In a motorised vial tray, a GT2 belt 6 mm wide and 230 mm long links a 20-tooth motor pulley to this one, 48 mm away, and must gear the motor down 5 to 1 and pass 0.45 N·m. It sits on a 16 mm shaft with a flat 7 mm from the axis, against a shoulder; counted from that shoulder, the belt runs from 2.5 mm below to 3.5 mm above, and a 30 mm bearing barrel ends 3 mm below. A magnet, 4 mm across and 2 mm thick, must turn with the pulley at radius 26 mm, 170° counter-clockwise from the flat as seen from above, and pass within 2 mm of a circuit board whose top lies 15.4 mm below the shoulder. Production is 3,000 a year.

Five times 20 teeth makes 100, about 63 mm across the tips. A cut metal pulley would need a separate magnet holder; a moulding in glass-filled nylon has one built in, and the volume pays for the tool.

The teeth stand on an 8 mm high ring, open below, so it clears the bearing barrel. A 2 mm web closes the top and runs 1.5 mm past the teeth as a flange. With the flange on one side only, the teeth draw straight out of the mould. Six ribs stiffen the web. The hub is 21 mm across and 8 mm long, with a D-shaped bore of 15.92 mm that presses onto the shaft.

The magnet sits in a pocket at the foot of a post, 8 mm thick at its root, that hangs 17.8 mm from the web and ends 1.6 mm above the board. The post is cored from above to keep its walls even.

The model, in FreeCAD:

```python
"""Large pulley. z = 0 is the lower edge of the toothed ring, 4 mm below the shaft's shoulder; +z is up."""

import math
import FreeCAD as App
import Part
from FreeCAD import Vector

CORNER_R = 1
BIG_TEETH = 100
BELT_PITCH = 2
SPINDLE_Z = 21
PULLEY_SEAT = 16
FLAT = 7
COLLAR_TO = 29
PULLEY_Z, PULLEY_FACE, POST_DROP, HOME_R, HOME_ANGLE = 46, 8, 9.8, 26, -10
MAGNET_T = 2
POCKET_R = 2.03


def tan(degrees):
    return math.tan(math.radians(degrees))


def polar(r, degrees, z=0):
    a = math.radians(degrees)
    return Vector(r * math.cos(a), r * math.sin(a), z)


def peg(d, height, draft=1):
    """A round post on z = 0 that narrows toward its free end; a negative height hangs down."""
    root_r, end_r = d / 2, d / 2 - abs(height) * tan(draft)
    if height < 0:
        return Part.makeCone(end_r, root_r, -height, Vector(0, 0, height))
    return Part.makeCone(root_r, end_r, height)


def block(x0, x1, half_y, z, height, draft=1):
    """A drafted block on the x axis, rooted at z; a negative height hangs down."""
    def outline(inset, z):
        a, b, y = x0 + inset, x1 - inset, half_y - inset
        return Part.makePolygon([Vector(a, -y, z), Vector(b, -y, z), Vector(b, y, z), Vector(a, y, z), Vector(a, -y, z)])

    return Part.makeLoft([outline(0, z), outline(abs(height) * tan(draft), z + height)], True, True)


def pulley_r(teeth):
    """Radius over the tips of a GT2 pulley."""
    return teeth * BELT_PITCH / math.pi / 2 - 0.25


def pulley_teeth(teeth):
    r, groove_r = pulley_r(teeth), 0.6
    centre_r = r - 0.15
    step = 360 / teeth
    # half the angle that a groove takes out of the tip circle
    half = math.degrees(math.acos((r**2 + centre_r**2 - groove_r**2) / (2 * r * centre_r)))
    edges = []
    for i in range(teeth):
        a = i * step
        edges.append(Part.Arc(polar(r, a - half), polar(centre_r - groove_r, a), polar(r, a + half)).toShape())
        edges.append(Part.Arc(polar(r, a + half), polar(r, a + step / 2), polar(r, a + step - half)).toShape())
    return Part.Face(Part.Wire(edges))


def d_shape(d, flat):
    """A circle with a flat on its -x side."""
    y = math.sqrt((d / 2)**2 - flat**2)
    low, high = Vector(-flat, -y, 0), Vector(-flat, y, 0)
    arc = Part.Arc(low, Vector(d / 2, 0, 0), high).toShape()
    return Part.Face(Part.Wire([arc, Part.LineSegment(high, low).toShape()]))


tip, face, seat, drop = pulley_r(BIG_TEETH), PULLEY_FACE, SPINDLE_Z + COLLAR_TO - PULLEY_Z, POST_DROP
top = Vector(0, 0, face)

body = pulley_teeth(BIG_TEETH).extrude(top)
body = body.cut(peg(2 * tip - 5.4, face))
body = body.multiFuse([
    Part.makeCylinder(tip + 1.5, 2, top),
    peg(PULLEY_SEAT + 5, 4).translated(top),
    peg(PULLEY_SEAT + 5, seat - face).translated(top),
]).removeSplitter()
# the roots of the hub, above and below the flange, and the inside of the rim
corners = [
    e for e in body.Edges
    if isinstance(e.Curve, Part.Circle)
    and face - 1 < e.CenterOfMass.z < face + 3
    and PULLEY_SEAT / 2 < e.Curve.Radius < tip - 1
]
body = body.makeFillet(CORNER_R, corners)

rib = block(PULLEY_SEAT / 2 + 1, tip - 2, 0.7, face, -3)
ribs = [rib.rotated(Vector(0, 0, 0), Vector(0, 0, 1), HOME_ANGLE + 30 + 60 * i) for i in range(6)]
body = body.multiFuse(ribs).removeSplitter()
body = body.cut(d_shape(PULLEY_SEAT - 0.08, FLAT - 0.02).extrude(Vector(0, 0, 2 * face)))

# the post that carries the home magnet down to the base board
body = body.fuse(peg(8, -face - drop, 0.6).translated(polar(HOME_R, HOME_ANGLE, face))).removeSplitter()
body = body.cut(peg(4.6, -face - drop + 2).translated(polar(HOME_R, HOME_ANGLE, face + 2)))
body = body.cut(Part.makeCylinder(POCKET_R, MAGNET_T, polar(HOME_R, HOME_ANGLE, -drop)))

result = body.removeSplitter()
Part.show(result)
```
